In a gas tap, pressing the knob must open a safety seal that lies off to one side. This part carries the push down through the middle of the tap; 160,000 a year are needed.

Heights count from the axis of a horizontal transfer pin below. Its 90° conical nose crosses under your part; the full cone would end 1.0 mm past your axis.

- Above: a pocket in the spindle, 6.2 mm across, with its floor at 26.5 mm. It descends 4 mm.
- Round it: a return spring, 4.6 mm inside and 5.8 mm outside, which must push your part up against that floor.
- Guide: a 2.6 mm bore from 4.0 to 13.4 mm, then an O-ring for a 2.5 mm shaft.
- Below: contact with the nose must begin after 2.5 mm of travel. The last 1.5 mm moves the nose sideways by the same amount.

A rough hand pushes with 100 N, and the tap must last 20,000 uses.

The shape is a headed pin. Its 2.5 mm shank fits the guide and the O-ring. The head, 6 mm across and 1 mm thick, fits the spindle's pocket and gives the spring a shoulder.

Length follows from the contact point. A 90° point matches the nose, so downward and sideways travel are equal. Its 0.4 mm flat tip meets the nose 1.2 mm up, after 2.5 mm of travel. The head's underside rests at 25.5 mm, so the shank is 25.5 − 3.7 = 21.8 mm long.

At full press the contact lies about 3.5 mm below the guide. A 100 N push gives about 100 N sideways, so the pin bends under 350 N·mm; over 1.53 mm³ that is 230 MPa. Brass would be marginal and would wear at the point. Case-hardening steel 16MnCr5 has a tough core, and only the point is hardened.

Cold heading suits 160,000 a year and wastes almost no metal. Nickel plating keeps the shank smooth for the O-ring.

The part in CadQuery (millimetres):

```python
"""Push pin, point down. Z = 0 is the head's underside, which rests 25.5 mm above the transfer pin's axis.

ARM_Z and PUSH_Z count from a level 11.5 mm below that axis.
"""

import cadquery as cq

NOTCH = 2
FREE = 0.5
ARM_Z = 11.5
NOSE_X = 1
PUSH_Z = 37
PIN_D = 2.5
POINT_R = 0.2
PUSH_HEAD = 6
PUSH_L = PUSH_Z - (NOTCH + FREE) - (ARM_Z + NOSE_X + POINT_R)
PUSH_PIN = [
    (0, -PUSH_L),
    (POINT_R, -PUSH_L),
    (PIN_D / 2, PIN_D / 2 - POINT_R - PUSH_L),
    (PIN_D / 2, 0),
    (PUSH_HEAD / 2, 0),
    (PUSH_HEAD / 2, 1),
    (0, 1),
]

result = (
    cq.Workplane("XZ")
    .polyline(PUSH_PIN)
    .close()
    .revolve(360, (0, 0, 0), (0, 1, 0))
)
```
